A hand-set swing arm on a tracked robot is held at its angle by a sprung pin, which must carry 40 Nm at 40 mm radius, the middle of its grip, or 1000 N across it. Zero is the foot of the block that guides it, up positive. The arm's rim passes at -0.5 mm, with radial holes 5.1 mm across and 5.5 mm deep, each opening into an 11 mm cross hole through which the pin pushes dirt out. The block has a 7 mm bore up to 21 mm, then a 4.2 mm hole to its top at 23.5 mm. Inside works a spring of 5.3 mm inner and 6.5 mm outer diameter, pressing down from the 21 mm ceiling and 13 mm long when locked. A knurled M3 knob, 7.5 mm high, sits on top. Gloved hands pull it in mud and rain, and 600 are needed each year.

The load crosses a 0.5 mm gap, so the nose is short and thick: 5 mm across, reaching 5.5 mm below the block. It is straight, so the load can't cam it out. Shear is 1000 N / 19.6 mm² = 51 MPa. Bending at its root, with the force 2.6 mm out, is about 210 MPa. That calls for hard steel that doesn't rust: 420 stainless, turned, hardened to 48 HRC and ground on nose and collar.

A 6.9 mm collar, 8 mm long, guides the pin in the bore and carries the spring on its upper face. Above it a 4.9 mm stem centres the spring and ends at 15.5 mm. Pulled by 5.5 mm, the stem meets the ceiling just as the nose comes flush with the foot. A 4 mm neck passes the top hole, and its shoulder at 23.5 mm seats the knob, which stops the pin's fall.

The model, in build123d:

```python
"""Lock pin."""

import math
from build123d import *

LOCK_LIFT = 5.5
LOCK_TALL = 23.5
LOCK_ROOM = 21
LOCK_SPRING_Z = 8
LOCK_PIN = [(5, -LOCK_LIFT, 0.8), (5, 0), (6.9, 0, 0.3), (6.9, LOCK_SPRING_Z), (4.9, LOCK_SPRING_Z), (4.9, LOCK_ROOM - LOCK_LIFT), (4, LOCK_ROOM - LOCK_LIFT),
            (4, LOCK_TALL), (2.3, LOCK_TALL), (2.3, LOCK_TALL + 1.2), (3, LOCK_TALL + 1.2), (3, LOCK_TALL + 6.5, 0.4)]  # M3 for the knob


def corners(points, closed=True):
    """The lines (a, b) and arcs (a, middle, b, radius) of an outline; a third number rounds a corner, a negative one chamfers it."""
    nodes = []
    for k, (x, y, *edge) in enumerate(points):
        p = Vector(x, y)
        if not edge or not edge[0]:
            nodes.append((p, None, p, 0))
            continue
        a, b = [(Vector(*points[i % len(points)][:2]) - p).normalized() for i in (k - 1, k + 1)]
        r, half = edge[0], math.acos(a.dot(b)) / 2
        back = r / math.tan(half) if r > 0 else -r
        nodes.append((p + a * back, p + (a + b).normalized() * (r / math.sin(half) - r) if r > 0 else None, p + b * back, r))
    path = []
    for k, (start, middle, end, r) in enumerate(nodes):
        if r:
            path.append((start, middle, end, r) if r > 0 else (start, end))
        onward = nodes[(k + 1) % len(nodes)][0]
        if (closed or k < len(nodes) - 1) and (onward - end).length > 1e-6:
            path.append((end, onward))
    return path


def outline(points):
    if sum(a[0] * b[1] - a[1] * b[0] for a, b in zip(points, [*points[1:], points[0]])) < 0:
        points = points[::-1]
    with BuildSketch() as sketch:
        with BuildLine():
            for edge in corners(points):
                Line(*edge) if len(edge) == 2 else ThreePointArc(*edge[:3])
        make_face()
    return sketch.sketch


def half_section(outer, bore=()):
    """A turned piece's half section as an outline in (radius, z)."""
    out, inner = [[(d / 2, z, -sum(edge)) for d, z, *edge in side] for side in (outer, bore)]
    low, high = out[0][1], out[-1][1]
    if not inner:
        return [(0, low), *out, (0, high)]
    return [*out, *([(0, high), (0, inner[-1][1])] if inner[-1][1] < high else []), *inner[::-1]]


def turned(outer, bore=(), plane=Plane.XY, mode=Mode.ADD):
    revolve(plane * (Plane.XZ * outline(half_section(outer, bore))), Axis(plane.origin, plane.z_dir), mode=mode)


outer = LOCK_PIN
bore = ()

with BuildPart() as part:
    turned(outer, bore)

result = part.part
```
